A track unit has two side plates that need holding at a fixed distance, at two places. The same two places fix the track to its carrier.

From the track's middle plane, each way:

- side plate from 49 to 54 mm, with a 12.3 mm hole;
- a shim of 0.5 mm;
- the carrier's tab, 4 mm thick, with a 9 mm hole.

All holes are in line. The plates stand on the carrier by their own feet, so the wall's pressure does not come through here. What does come is the track's pull of 640 N, shared by four fixings, and the weight of the 9.5 kg track when its leg is folded. The track must come off its carrier without falling apart on the bench more than it has to.

Chain and belt leave room for 40 mm of diameter. Water and rust get in. We build 24 a year.

At about 160 N per fixing, strength hardly matters; length and squareness do. The post is turned from 16 mm bright bar of 6061-T6. Its two shoulders stand 98 mm apart and set the distance between the plates.

A 12 mm tenon at each end centres the plate. It is 4 mm long in a 5 mm plate, so it ends 1 mm below the outside. One M8 screw through tab, shim and plate then clamps all three against the shoulder, and does not jam on the tenon.

Each end is tapped M8, 20 mm deep. With a stack of 9.5 mm outside the shoulder, a 20 mm screw engages 14.5 mm of thread, enough for aluminium. The tenons keep the side plates in line when the screws are out, though the plates are then held only by the track's other fixings.

The part in build123d (millimetres):

```python
"""Post."""

from build123d import *

PITCH = {3: 0.5, 4: 0.7, 5: 0.8, 6: 1, 8: 1.25, 10: 1.5, 12: 1.75, 16: 2}
CORE = {3: 2.5, 4: 3.3, 5: 4.2, 6: 5, 8: 6.8, 10: 8.5, 12: 10.2, 16: 14}
LEAD_IN = 0.5
PLATE_IN = 98
TENON_D, TENON_L, END_THREAD, END_THREAD_L = 12, 4, 8, 20  # the post's ends
POST_D = 16
FLIP = Rot(180, 0, 0)


def drilled_depth(d, depth, pitch=None):
    return depth + 2 * (pitch or PITCH[d])


def tapped(d, depth):
    """A blind tapped hole at the current locations."""
    Hole(d / 2, depth)
    Hole(CORE[d] / 2, drilled_depth(d, depth))


def turned(*steps):
    """Revolves a half section, given as corners (diameter, z) or (diameter, z, chamfer), about z."""
    with BuildSketch(Plane.XZ, mode=Mode.PRIVATE) as section:
        with BuildLine():
            Polyline(*[(s[0] / 2, s[1]) for s in steps], close=True)
        make_face()
        for d, z, size in [s for s in steps if len(s) == 3]:
            chamfer(section.vertices().sort_by_distance((d / 2, z, 0))[0], size)
    revolve(section.sketch.faces(), axis=Axis.Z)


def cross_bar(tenon, *middle):
    """It spans the side plates, with a tenon and a thread at each end; middle is half of its section between them."""
    end = PLATE_IN / 2 + tenon
    half = [*middle, (TENON_D, PLATE_IN / 2), (TENON_D, end, LEAD_IN), (0, end)]
    with BuildPart() as bar:
        turned(*half, *[(d, -z, *rest) for d, z, *rest in half[::-1]])
        with Locations((0, 0, end), Pos(0, 0, -end) * FLIP):
            tapped(END_THREAD, END_THREAD_L)
    return bar.part


result = cross_bar(TENON_L, (POST_D, PLATE_IN / 2))
```
